- The foot of a 0.58 kg walking robot stands on this. In each step it alone carries the weight, 5.64 N, on a dry table.
- Datum: the point under the ankle's roll axis; x outward, y back.
- Ankle fork on top: 1 mm base from x -4 to 16, y ±17.1, with Ø2.2 holes at x 1 and 11, y ±13.5.
- The robot's middle plane is at x -15.3; the other foot needs the space beyond it.
- The underside must stay free of anything that stands out.
- Robot depth: keep within y -45 and 45.
- It must serve for either foot.
- Quantity: 1,000 a year.

A large flat support with nothing below it is a plate. It is laser-cut from 5052-H32 and symmetric from face to face, so that turned over it fits the other foot.

Thickness follows from the thread. M2 x 2.5 screws come down through the fork's 1 mm base and use the remaining 1.5 mm, so the sole is 1.5 thick, with almost four turns, and the tips end flush. Bending is slight: the whole weight on the toe edge, 21.4 in front of the fork, and carried over the fork's width of 20 alone, gives 5.64 x 21.4 / (20 x 1.5² / 6) = 16 MPa.

The inner edge lies at x -12, which leaves 6.6 between the feet. The weight then has to move only 3.3 sideways from the middle before it is over one sole. Outward, where there is room, the sole reaches 35.5. From front to back it measures about 74, with the ankle near the middle. The front corners are cut by 10.5, and the heel is slightly bowed.

CAD program (CadQuery, mm):

```python
"""Sole. The ankle roll axis lies over x = 0."""

import cadquery as cq

T = 1.0
TAPPED = 2.0
TIP = 0.5                               # added to the sole's thickness, so that no screw stands out below
YOKE_OFFSET = 6.0
YOKE_SCREWS = [(x, y) for x in (-5.0, 5.0) for y in (-13.5, 13.5)]
SOLE_X, SOLE_Y, SOLE_CUT = (-12.0, 35.5), (-38.5, 35.0), 10.5
HEEL_BOW, HEEL_R = 1.5, 120.0           # the heel's edge is bowed
SOLE_T = T + TIP                        # the screws end inside it

(x0, x1), (y0, y1) = SOLE_X, SOLE_Y
part = (
    cq.Workplane("XY")
    .workplane(offset=-SOLE_T / 2)
    .polyline([
        (x0 + SOLE_CUT, y0), (x1 - SOLE_CUT, y0), (x1, y0 + SOLE_CUT), (x1, y1 - HEEL_BOW),
        ((x0 + x1) / 2, y1 + HEEL_BOW), (x0, y1 - HEEL_BOW), (x0, y0 + SOLE_CUT),
    ])
    .close()
    .extrude(SOLE_T)
)
part = part.edges("|Z and (not >Y)").fillet(4)
part = part.edges("|Z and >Y").fillet(HEEL_R)
part = (
    part.faces(">Z")
    .workplane(origin=(0, 0, 0))
    .pushPoints([(YOKE_OFFSET + x, y) for x, y in YOKE_SCREWS])
    .hole(TAPPED)
)

result = part
```
